A tractor's plastic fuel tank stands in a steel trough and must be held down. The datum is the middle of the tank's floor.

- Tank: 740 mm long, 136 mm wide, 400 mm high, edges rounded by 16 mm; about 34 kg when full.
- A 60 mm filler neck rises from the top on the lengthwise centreline, 324 mm from the middle.
- A rubber fuel union, 32 mm across, sits under the floor on the same centreline, 333 mm from the middle, in a 38 mm hole in the trough.
- The trough has M6 threads 400 mm either side of the middle, 46 mm outboard of the centreline.
- Two foam pads, 10 mm thick when free, go between tank and holder, to be squeezed to about 7 mm. Each is 40 mm long and sits on top of the tank, centred 330 mm either side of the middle.
- Load: a jolt that lifts the full tank with a net force equal to its own weight.
- The tank must come out with one spanner. 300 a year.

One strap over the tank's length does it: S355, 3 mm thick and 24 mm wide, cut flat and bent at four places. Inside it measures 754 mm between the legs, 7 mm clear of the tank at each end. It is 407 mm high, which squeezes the foam to 7 mm and lets the plastic swell upward. Legs 740 mm apart would leave it no room lengthwise: 40 K of warming alone makes the tank some 4 mm longer, and fuel swells it further, which would force the legs apart and bend the feet.

The tank can slide 7 mm either way before a leg stops it. In 40 K of cold it is some 4 mm shorter, and the fuel union can then move up to 11 mm, but it has only 3 mm of room in its hole. The trough's designer is therefore asked to make that hole a slot 56 mm long, lengthwise, which gives the union 12 mm either way. Without the slot the trough could tear the union loose and spill the fuel.

Running 46 mm off the centreline, a 24 mm strap passes the filler neck with 4 mm to spare; that sets its width. The feet reach out to 412 mm with 6.6 mm holes for the two M6 screws.

The top is the weak place, and the feet come next. In the given jolt each leg pulls about 165 N. The foam pushes on the top 48.5 mm in from the leg, so up to 8.0 N m bends a section of 36 mm³ with some 220 MPa. S355 yields at 355 MPa. At the feet, from the leg to the screw head is 16 mm, so 2.6 N m bends a section of 36 mm³ with some 70 MPa. A harder jolt would bend both before it broke the strap.

The top sets the thickness. A strap 2 mm thick has a section of only 16 mm³, so its top would bend with up to 500 MPa and might stay bent.

The model, in CadQuery, leaves out the trough and so its slot:

```python
"""Tank strap. Its origin is level with the tank's floor but 46 mm outboard of the brief's datum, on the strap's own centreline; Y runs along the tank, Z up."""

import cadquery as cq

SIDES = (1, -1)  # the strap's two ends
TANK = (136, 740, 400)

CLEAR = {3: 3.4, 4: 4.5, 4.8: 5.5, 5: 5.5, 6: 6.6, 8: 9, 10: 11, 12: 13.5, 16: 17.5, 20: 22}
STRAP_HOLES = [(0, s * (TANK[1] / 2 + 30)) for s in SIDES]
PAD_GAP = 7
END_GAP = 7  # room at each end, for the plastic to grow with heat and fuel
length = TANK[1] + 2 * END_GAP
height = TANK[2] + PAD_GAP
width = 24
thickness = 3
holes = STRAP_HOLES
radius = 3

half, foot = length / 2, max(y for _, y in holes) + 12
near = [(-foot, 0), (-half, 0), (-half, height), (half, height), (half, 0), (foot, 0)]
far = [
    (foot, thickness),
    (half + thickness, thickness),
    (half + thickness, height + thickness),
    (-half - thickness, height + thickness),
    (-half - thickness, thickness),
    (-foot, thickness),
]

strap = cq.Workplane("YZ").polyline(near + far).close().extrude(width / 2, both=True)

# inside of the bends, then outside; the feet's ends stay square
strap = (
    strap.edges("|X and (not (<Z or >Z))")
    .filter(lambda e: abs(e.Center().y) < foot - 1)
    .fillet(radius)
)
strap = (
    strap.edges("|X and (<Z or >Z)")
    .filter(lambda e: abs(e.Center().y) < foot - 1)
    .fillet(radius + thickness)
)

strap = strap.cut(cq.Workplane("XY").pushPoints(holes).circle(CLEAR[6] / 2).extrude(thickness))

result = strap
```
